A hand knob must raise a suction pad by 4.5 mm and stay locked. You design the shaft between them.

Stations run along the shaft from the middle of the base, positive towards the knob:
- Bearing walls: 7.3 to 10.7 with a 21.4 mm bore, and −7.3 to −10.7 with an 11.4 mm bore. Only the knob's side can be reached at assembly.
- Between them hangs the lifter. Its oval eye is 16.3 mm high, 21.2 mm wide and 13 mm long.
- Two fixed stops, 16.6 to 19.6 mm from the axis, reach out to station 15.5. They must allow a 6 mm wide stop face to turn 190°: seen from the knob, it starts level on the right, with the pad released, and turns clockwise, under the shaft.
- The knob's plug is a hexagon 18.8 mm across flats, trimmed to 19.6 mm over two opposite corners, from 36 outward. Two sprung hooks, 5 mm wide, on the two flats midway between the trimmed corners, reach in to 24 and catch at 27.4, at 9.3 mm from the axis.

The lifter pulls with 480 N; the knob gives up to 2.5 N m. Volume is 100,000 a year.

Because everything enters from one side, the diameters step down: a 21 mm journal, a 16 mm cam and an 11 mm stem. The cam's throw is 2.25 mm, half the lift, so its farthest point lies at 10.25 mm radius and passes the larger bearing.

It is injection moulded in acetal, which slides well and springs back. Each bearing takes about 240 N; on the stem that is 240 / (11 × 2.8), about 8 MPa.

A 30 mm collar stops the shaft going too far in. At the far end an arrowhead's wings close through the bore and spring out 0.4 mm behind the wall.

A 6 mm lug on the shaft meets the two stops. The second lies ten degrees past the cam's top, so the lifter's pull holds the lock.

The outer end has a 19 mm hexagon socket with a step at 36 mm for the plug, and two windows for the hooks. The hollow runs on into the cam and stem to keep the walls even.

The model, in CadQuery:

```python
"""Cam shaft."""

import math

import cadquery as cq

DRAFT = 0.6
PLAY = 0.2  # a side, between mouldings that slide or run
GUIDE_Y = 7.5
THROW = 2.25
SHAFT_R, JOURNAL_R, CAM_R, STEM_R, SHAFT_END, SHAFT_HEX = 13, 10.5, 8, 5.5, 52, 19
COLLAR_AT, COLLAR_R, LUG_W, CAM_END, STEM_END, ARROW_END = 11.1, 15, 6, -7, -10.1, -25.5
HOOK_AT = 27.5
HOOK_X = 8.7
WINDOW_L = 4
CLIP_W = 5
KNOB_IN = 36

SLOPE = math.tan(math.radians(DRAFT))


def turned(points):
    """Revolves an outline of (along, radius) points about Z."""
    outline = [(radius, along) for along, radius in points]
    return cq.Workplane("XZ").polyline(outline).close().revolve(360, (0, 0), (0, 1))


def keyed_hexagon(across):
    """Two opposite corners are cut off, so that it fits only two ways."""
    x, y = across / 2, across / 2 / math.sqrt(3)
    key_y = (across + 0.8) / 2
    key_x = across - key_y * math.sqrt(3)
    return [(x, -y), (x, y), (key_x, key_y), (-key_x, key_y),
            (-x, y), (-x, -y), (-key_x, -key_y), (key_x, -key_y)]


def cam_shaft_core():
    # The stepped hexagon socket for the knob, whose hollow runs on into the cam and the stem
    core = cq.Workplane("XY")
    for across, end in ((SHAFT_HEX, SHAFT_END), (2 * HOOK_X + PLAY, COLLAR_AT + 2.5)):
        length = end - KNOB_IN
        socket = (
            cq.Workplane("XY", origin=(0, 0, KNOB_IN))
            .polyline(keyed_hexagon(across)).close()
            .workplane(offset=length)
            .polyline(keyed_hexagon(across + 2 * length * SLOPE)).close()
            .loft(ruled=True)
        )
        core = core.union(socket)
    for y, radius, end in ((0, JOURNAL_R - 2.8, GUIDE_Y + 1.8), (-THROW, CAM_R - 2.8, CAM_END + 2.8), (0, STEM_R - 2.7, STEM_END + 2.4)):
        depth = COLLAR_AT + 2.5 - end
        core = core.union(cq.Workplane(obj=cq.Solid.makeCone(
            radius, radius - depth * math.tan(math.radians(1)), depth,
            cq.Vector(0, y, COLLAR_AT + 2.5), cq.Vector(0, 0, -1),
        )))
    return core


# Z points to the knob; the cam hangs down when the pad is released
near, wing = GUIDE_Y - 0.6, STEM_R + PLAY + 0.4
shaft = turned([(STEM_END, 0), (STEM_END, STEM_R - 0.2), (STEM_END + 0.2, STEM_R), (near - 0.2, STEM_R), (near, JOURNAL_R - 0.4), (near + 0.4, JOURNAL_R), (COLLAR_AT, JOURNAL_R), (COLLAR_AT + 0.1, COLLAR_R),
                (COLLAR_AT + 2.4, COLLAR_R), (COLLAR_AT + 3, SHAFT_R), (SHAFT_END, SHAFT_R), (SHAFT_END, 0)])
cam = turned([(CAM_END, 0), (CAM_END + 0.1, CAM_R - 1), (CAM_END + 1.3, CAM_R), (near + 1, CAM_R), (near + 1, 0)])
shaft = shaft.union(cam.translate((0, -THROW, 0)))

# Cored lug that meets the two stops
lug_z = COLLAR_AT + 0.2 + LUG_W / 2
lug = cq.Workplane("YZ", origin=(SHAFT_R - 1, 0, lug_z)).rect(LUG_W, LUG_W).extrude(8, taper=DRAFT)
lug_core = cq.Workplane("YZ", origin=(SHAFT_R - 2.5, 0, lug_z)).circle(1.2).extrude(9.5, taper=-DRAFT)
shaft = shaft.union(lug).cut(lug_core)

# Arrowhead whose wings spring out behind the far bearing
half = [(1.2, STEM_END), (1.2, ARROW_END + 3), (2.3, ARROW_END + 3), (wing - 1.4, -COLLAR_AT), (wing, -COLLAR_AT), (3.2, ARROW_END + 1.5), (1.5, ARROW_END)]
arrow = cq.Workplane("YZ").polyline(half + [(-y, z) for y, z in half[::-1]]).close().extrude(2, both=True)
shaft = shaft.union(arrow).cut(cam_shaft_core())

# Windows for the knob's hooks
reach = SHAFT_R + 1
for side in (1, -1):
    window = (
        cq.Workplane("YZ", origin=(0, 0, HOOK_AT - WINDOW_L / 2))
        .rect(CLIP_W + 1, WINDOW_L)
        .workplane(offset=side * reach)
        .rect(CLIP_W + 1 + 2 * reach * SLOPE, WINDOW_L + 2 * reach * SLOPE)
        .loft(ruled=True)
    )
    shaft = shaft.cut(window)

result = shaft
```
